A sensor post on a driverless truck is bolted to the back of a 10 mm steel bulkhead, and needs an ear on each side for its bolts. The post's lower end is an 80 mm wide box tube that starts 1,130 mm above the floor. Two M10 socket screws per side go into the bulkhead, 57 mm from the post's centre and at heights of 1,162 and 1,278 mm. Someone may push the post with 300 N at 1,900 mm, forward or back, which puts about 0.9 kN on each screw. A moving mast passes 52 mm behind the bulkhead. At two per truck, 400 are needed a year.

Each ear is a short bracket between the tube's side, 40 mm from the centre, and the screws 17 mm further out. One screw bends it with 0.9 kN x 17 mm = 15 N m. Half the ear's height, 80 mm, at 8 mm thick sees about 18 MPa. That low stress is deliberate, because sensors at the top magnify any give down here.

The piece is a plain rectangle of S235, 34 x 160 x 8 mm, laser-cut with its two 11 mm holes and welded to the tube along its long edge. The width puts the screws in the middle, which leaves 9 mm between the 16 mm screw head and the tube for the weld. The length leaves 22 mm beyond each hole's centre. With 3 mm corners and full symmetry, the same piece fits either side. Ear and screw head together stand 18 mm off the bulkhead, clear of the mast.

CAD program (build123d, mm):

```python
"""Post lug. x runs across and y up the post; the origin is midway between the holes, 57 mm from the post's centre and 1,220 mm above the floor, and z = 0 lies on the bulkhead."""

from build123d import *

SPINE_W = 80
POST_BOLT_X, POST_BOLT_Z, POST_LUG_T = 57, (1162, 1278), 8
CLEAR = {3: 3.4, 4: 4.5, 5: 5.5, 6: 6.6, 8: 9, 10: 11, 12: 13.5}
SIDES = (1, -1)
CUT = Mode.SUBTRACT


def plain_plate(width, height, thickness, corner, hole=0, places=()):
    with BuildPart() as plate:
        with BuildSketch():
            RectangleRounded(width, height, corner)
            if places:
                with Locations(*places):
                    Circle(hole / 2, mode=CUT)
        extrude(amount=thickness)
    return plate.part


pitch = POST_BOLT_Z[1] - POST_BOLT_Z[0]

result = plain_plate(2 * POST_BOLT_X - SPINE_W, pitch + 44, POST_LUG_T, 3, CLEAR[10], [(0, s * pitch / 2) for s in SIDES])
```
